This part covers one side of the lower half of an aircraft's fin, from behind the nose shell to the rear edge.

Datum: the fin's pivot axis, with distances aft and out from the centre plane.

- Ribs stand at the top, middle and bottom of a 1,042 mm height.
- Their outline starts at a seam 257 mm ahead and 29 mm out, sloping outward at 15°. It follows a 550 mm radius for 10°, then a 2,750 mm radius for 9.5°, with flats of 2 and 4 mm before them, and runs straight to the centre plane 914 mm aft.
- A strip 10 mm wide backs the seam, shared equally with the nose shell. A wedge from 889 to 903 mm aft backs the rear edge.
- Two flexible solar modules, 470 x 1,035 mm, are bonded outside.
- Air load averages 70 Pa, with about three times that near the seam.
- The fin has no balance weight, so keep it light.
- Twelve a year, half for each side; -60 to +50 °C.

The outline curves in one direction only, so the skin can be a flat sheet, cut by laser and bent warm over a form. Developed, it is about 1,176 x 1,042 mm. A moulded shell would need a tool for a shape that a sheet takes by itself.

Foam 1.5 mm thick keeps weight off the area behind the pivot, and gives the solar modules a smooth, continuous bed. Bending it warm sets the two radii, so the sheet lies on the ribs without being forced there by the glue.

The inner face stands 0.1 mm off the ribs for glue. The front edge stops at the middle of the seam, which gives it 5 mm of the backing strip; the rear edge runs on past the wedge to the centre plane. There are no holes or notches, and both ends are square. The same piece, turned end for end, therefore fits the other side, and one form makes all twelve.

CAD program (CadQuery, mm):

```python
"""Fin lower skin. x runs along the pivot axis from the skin's mid-height, y aft from that axis, z out from the centre plane."""

import math
import cadquery as cq

BOND = 0.1                                      # glue line
FIN_ROW = 520
ROWS_BELOW = 2
FIN_BOTTOM = -(ROWS_BELOW + 0.5) * FIN_ROW
TAIL_ARCS, TAIL_FLAT, TAIL_NOSE_Y, TAIL_SKIN_T = ((14, 110), (100, 20), (550, 10), (2750, 9.5)), 4, -300, 1.5
CLOSING_RIB_T = 2


def sin(a):
    return math.sin(math.radians(a))


def cos(a):
    return math.cos(math.radians(a))


def run(nodes, length):
    y, z, h = nodes[-1]
    nodes.append((y + length * cos(h), z + length * sin(h), h))


def turn(nodes, radius, angle):
    """An arc to the right."""
    y, z, h = nodes[-1]
    chord = 2 * radius * sin(angle / 2)
    nodes.append((y + chord * cos(h - angle / 2), z + chord * sin(h - angle / 2), h - angle))


def beside(nodes, offset):
    """The points of the contour moved to its left, which is the outside of every skin."""
    return [(y - offset * sin(h), z + offset * cos(h)) for y, z, h in nodes]


def tail_side():
    """One side of a symmetric section, from the nose to the trailing edge."""
    (nose_r, nose_angle), *arcs = TAIL_ARCS
    side = [(TAIL_NOSE_Y, 0, 90)]
    turn(side, nose_r, nose_angle / 2)
    for radius, angle in arcs:
        run(side, TAIL_FLAT)
        turn(side, radius, angle)
    run(side, -side[-1][1] / sin(side[-1][2]))
    return side


TAIL_SEAM = 3  # the glued butt seam lies in the middle of the flat that follows this node


def tail_skin_contour():
    """One side's skin, from the seam to the trailing edge."""
    side = tail_side()
    start = [side[TAIL_SEAM]]
    run(start, (TAIL_FLAT + BOND) / 2)
    return [start[-1], *side[TAIL_SEAM + 1:]]


NOTCH = FIN_ROW / 2 - CLOSING_RIB_T  # the skin's upper edge lies this far below the middle of the boom that carries the fin
LOWER_FIN = -NOTCH - FIN_BOTTOM


def make_fin_lower_skin():
    contour = tail_skin_contour()
    inner = beside(contour, BOND)
    outer = beside(contour, BOND + TAIL_SKIN_T)
    return (
        cq.Workplane("YZ")
        .workplane(offset=-LOWER_FIN / 2)
        .moveTo(*inner[0])
        .lineTo(*inner[1])
        .tangentArcPoint(inner[2], relative=False)
        .lineTo(*inner[3])
        .tangentArcPoint(inner[4], relative=False)
        .lineTo(*inner[5])
        .lineTo(*outer[5])
        .lineTo(*outer[4])
        .tangentArcPoint(outer[3], relative=False)
        .lineTo(*outer[2])
        .tangentArcPoint(outer[1], relative=False)
        .lineTo(*outer[0])
        .close()
        .extrude(LOWER_FIN)
    )


result = make_fin_lower_skin()
```
